Under each leg of a 1.6 t pallet truck run two small rollers, and this part is the hub of one of them, 1,200 a year. It turns on two 6204 ball bearings (20 × 47 × 14 mm) on a fixed 20 mm axle, with the bearings' outer faces 70 mm apart and level with the hub's ends, and it carries a solid tread, 10 mm thick and 85 mm across, bonded to its outside. The roller bears 4.3 kN at up to 4 km/h, about 250 rpm, on dry concrete.

The tread fixes the outside at 65 mm and the bearings fix the length at 70 mm, so the work is in the bore. I turn it from S355 bar.

Each end has a seat 14 mm deep, so the bearing sits flush. The load stays still while the hub turns, so the outer rings would creep in a loose seat; I bore the seats to 46.98 mm for a light press. Between them the bore drops to 41 mm. That leaves a 3 mm shoulder to press each bearing against, and sets their spacing without a separate sleeve.

Over the bearings the wall is 9 mm, which keeps the seats round under 2.15 kN each. The seat mouths have 0.5 mm chamfers to start the bearings. The outside stays a plain cylinder, to give the tread its full width of bond.

The model, in OpenSCAD:

```openscad
// Roller core.

$fn = 96;

BEARING_GRIP = 0.02;  // N7 seats for outer rings
ROLLER_W = 70;
ROLLER_CORE = 65;

half = ROLLER_W / 2;
seat = 47 - BEARING_GRIP;
seat_depth = 14;
bore = 41;
chamfer = 0.5;

// seats for two 6204 bearings
rotate_extrude()
    polygon([
        [seat / 2, -half + chamfer],
        [seat / 2 + chamfer, -half],
        [ROLLER_CORE / 2, -half],
        [ROLLER_CORE / 2, half],
        [seat / 2 + chamfer, half],
        [seat / 2, half - chamfer],
        [seat / 2, half - seat_depth],
        [bore / 2, half - seat_depth],
        [bore / 2, seat_depth - half],
        [seat / 2, seat_depth - half]
    ]);
```
